Close the upper end of an air cylinder and take the push of its spring and its end stop. Heights are from the tube's end face, positive outwards.

The tube is 304 stainless steel, 32 mm outside and 30 mm inside. Inside it, a closing spring (25.5 mm outside, 21.1 mm inside) bears at height −1. So does a stop sleeve within the spring, 19 mm outside and 14 mm bore, which must be held on the axis and against this part: the piston starts each stroke 15 mm below it. The sleeve's outer edges have 1.5 mm chamfers. Together they push outwards with up to 346 N.

The space below is never pressurised: each stroke moves about 11 cm³ of air in or out. For service, an M3 screw must pass along the axis from outside, its head bearing on this part while it draws the spring back. The cylinder gets warm in 150 °C bakes, and users see and touch this end. Planned quantity is 1,500 a year.

One central hole does two jobs: at 3.2 mm it vents the cylinder and lets the M3 screw through, while leaving metal under the screw's head.

The plate is 32 mm across, flush with the tube, and 2 mm thick. A 29.9 mm spigot, 1 mm deep, centres it in the bore and provides the flat seat for spring and sleeve. Below that, a 13.9 mm pilot, 2.5 mm long, enters the sleeve and centres it. Two tack welds in the sleeve's upper chamfer, clear of the spring, hold it there; loose, it could drop 15 mm and leave the pilot.

A weld round the edge holds the plate. Even if it reaches only through the tube's 1 mm wall, 346 N gives 346 / (π × 31 × 1) = 3.6 MPa.

I turn it complete from 304 bar, which matches a stainless tube for welding. Spigot, seat and pilot come from the same set-up, so the sleeve stands true in the cylinder. The outer edge has a 1.5 mm round, since hands touch it.

The part in FreeCAD (millimetres):

```python
"""Cylinder top."""

import FreeCAD as App
import Part
from FreeCAD import Vector

PLAY = 0.1
CYL_D = 32
TOP_T = 2
TOP_ROUND = 1.5
VENT_D = 3.2
CYL_BORE = 30
TOP_SPIGOT = 1
TOP_PILOT = 2.5
SPACER_BORE = 14


def circles(piece, *wanted):
    """The circular edges at these (diameter, height) places."""
    return [e for e in piece.Edges if isinstance(e.Curve, Part.Circle) for d, z in wanted
            if abs(2 * e.Curve.Radius - d) < 0.01 and (e.Curve.Center - Vector(0, 0, z)).Length < 0.01]


top = Part.makeCylinder(CYL_D / 2, TOP_T)
spigot = Part.makeCylinder((CYL_BORE - PLAY) / 2, TOP_SPIGOT, Vector(0, 0, -TOP_SPIGOT))
pilot = Part.makeCylinder((SPACER_BORE - PLAY) / 2, TOP_PILOT,
                          Vector(0, 0, -TOP_SPIGOT - TOP_PILOT))  # centres the spacer
vent = Part.makeCylinder(VENT_D / 2, TOP_T + TOP_SPIGOT + TOP_PILOT + 2,
                         Vector(0, 0, -TOP_SPIGOT - TOP_PILOT - 1))

p = top.multiFuse([spigot, pilot]).cut(vent).removeSplitter()
p = p.makeFillet(TOP_ROUND, circles(p, (CYL_D, TOP_T)))

result = p
Part.show(result)
```
